Where the 10 mm nose of a 300,000 rpm shaft leaves a board-drilling spindle, this part closes the housing, so that spent bearing air escapes in a narrow ring and keeps glass dust out. It lies in a recess 31 mm across and 3 mm deep, measured from the housing's front face; the recess has a bronze floor with a 17 mm opening, which may be drilled 6 mm deep, and the shaft steps up to 16 mm at 1 mm behind that floor. The shaft can shift 0.25 mm sideways at worst, nothing may stand proud of the front face, the part must come off for service, and 1,500 are needed a year.

The plate carries almost no load; what matters is the gap round the shaft. An 11 mm bore leaves 0.5 mm all round, twice the worst shift, and a 16.5 mm² ring for the air.

It is a flat disc 3 mm thick, which fills the recess flush and stays 1 mm clear of the shaft's step. At 30.9 mm across it drops in by hand. Stainless 303 turns easily and doesn't rust in the open nose.

Two M2 screws hold it, on a 12 mm radius, midway between the floor's opening and the recess wall. Their counterbores are 2.1 mm deep, so the 2 mm heads lie just below the face, with 0.9 mm of metal under them. The front edges of the bore and rim have 0.3 mm chamfers.

The part in CadQuery (millimetres):

```python
"""Nose plate."""

from math import cos, radians, sin
import cadquery as cq

EDGE = 0.3
CLEARANCE = {2: 2.4, 2.5: 2.9, 3: 3.4, 4: 4.5}
COUNTERBORE = {2: 4.2, 2.5: 5, 4: 7.5}
COVER_D, COVER_T, COVER_BORE = 31, 3, 11
COVER_SCREW_R, COVER_SCREW_ANGLE, COVER_SCREW_SUNK = 12, 135, 2.1


def circle(r, angles):
    return [(r * cos(radians(a)), r * sin(radians(a))) for a in angles]


COVER_SCREWS = circle(COVER_SCREW_R, range(COVER_SCREW_ANGLE, 360, 180))

plate = (
    cq.Workplane("XY")
    .circle((COVER_D - 0.1) / 2)
    .circle(COVER_BORE / 2)
    .extrude(COVER_T)
    .faces("<Z")
    .edges()
    .chamfer(EDGE)
)

screws = cq.Workplane("XY").pushPoints(COVER_SCREWS)
plate = (
    plate
    .cut(screws.circle(CLEARANCE[2] / 2).extrude(COVER_T))
    .cut(screws.circle(COUNTERBORE[2] / 2).extrude(COVER_SCREW_SUNK))
)

result = plate
```
